Please design the swinging finger of a gripper that works under warm culture medium. Two opposed muscles turn it through thin ribbons, one on each side.

Take the hinge axis as datum. The finger turns on a fixed wire of 0.4 mm, between two rails 3.4 mm apart. It swings 80° one way and 30° the other, and the muscles can spare 1.2 mm of ribbon for the whole 110°. The ribbons are 0.8 mm wide, lie against the finger's two sides at the axis and are glued along it from 0.65 to 2.4 mm beyond.

At rest one ribbon pulls 13 mN while the other holds back with 1 mN; friction and stiffness cost 0.5 µN·m. The tip must reach at least 8 mm from the axis and hold 0.69 mN there at rest. We build 40 a year.

Ribbon travel fixes the hub. At 1.1 mm diameter, 110° takes 0.55 × 1.92 = 1.06 mm on the hub, and up to 1.2 mm where the pulling ribbon lifts off it; at 1.3 mm the hub alone would take 1.25 mm, more than the muscles can spare. The torque left is 12 × 0.55 − 0.5 = 6.1 µN·m, which holds 0.69 mN out to 8.8 mm. I make the finger 8.6 mm long.

Hub and finger are one resin print. The hub is 3.2 mm long, which leaves 0.1 mm to each rail and keeps the cocking on the wire to about 1°. It is printed upright so that the bore comes out round and drains, then drilled to 0.45 mm, with 0.05 mm chamfers at the mouths. The wall round the bore is 0.325 mm.

The finger itself is 0.8 mm wide, the same as the ribbons that are glued to it, and 0.6 mm thick. Bending stress at its root is about 0.1 MPa, so strength doesn't set that section.

The part in build123d (millimetres):

```python
"""Finger."""

from build123d import *

PLATE_W = 4.4
RAIL_W = 0.5
WINDOW_W = PLATE_W - 2 * RAIL_W
PRINT_PLAY = 0.2  # between printed faces that run or slide
BORE_D = 0.45
PIN_CHAMFER = 0.05
HUB_D, HUB_L = 1.1, WINDOW_W - PRINT_PLAY
FINGER_L, FINGER_W, FINGER_T = 8.6, 0.8, 0.6
FROM_X = (Align.MIN, Align.CENTER)

with BuildPart() as finger:
    Cylinder(HUB_D / 2, HUB_L, rotation=(90, 0, 0))
    with BuildSketch():
        Rectangle(FINGER_L, FINGER_W, align=FROM_X)
    extrude(amount=FINGER_T / 2, both=True)
    with Locations(Plane.XZ):
        Hole(BORE_D / 2)
    chamfer(finger.edges().filter_by(GeomType.CIRCLE).group_by(SortBy.RADIUS)[0], PIN_CHAMFER)

result = finger.part
```
